A latch arm must turn freely on an upright M12 bolt, yet the bolt's nut has to be fully tight so that it can't work loose on rough ground. Design the spacer that makes both possible.

The bolt passes through two 5 mm steel plates whose inner faces are 96 mm apart. They are part of a welded, galvanised bracket and can spring together slightly. Between them the arm's boss, 94 mm long and 40 mm outside, turns on your spacer. It will be bored 0.5 mm over your outside diameter, up to 24 mm. The bolt's preload is about 40 kN. Rain and dust get in. One per trailer, 150 a year.

The spacer carries the whole preload in compression, so its cross-section decides. Precision tube of 20 x 3.5 mm has 181 mm2. In S355 it yields at 64 kN, well above 40. In S235 it would yield at about 43, too close. Its 13 mm bore slides over the M12 bolt.

It is 95.4 mm long, 0.6 less than the gap. That lets it go in despite zinc on the plates and the saw's tolerance, and the bolt then draws the plates onto it. It is still 1.4 mm longer than the boss, so the boss is never pinched.

It is sawn to length and tumbled to take off the burrs, then zinc plated. That coat is thin enough for the running fit, where hot-dip zinc would not be.

The part in CadQuery (millimetres):

```python
"""Latch sleeve."""

import cadquery as cq

M12_SLEEVE = (20, 3.5)
FORK_PLAY = 0.6  # a sleeve is so much shorter than its fork, for zinc and saw; the bolt closes it
LATCH_H = 96


def pipe(d, wall, length):
    """A tube along z from 0."""
    return cq.Workplane("XY").circle(d / 2).circle(d / 2 - wall).extrude(length)


LATCH_SLEEVE_L = LATCH_H - FORK_PLAY

result = pipe(*M12_SLEEVE, LATCH_SLEEVE_L)
```
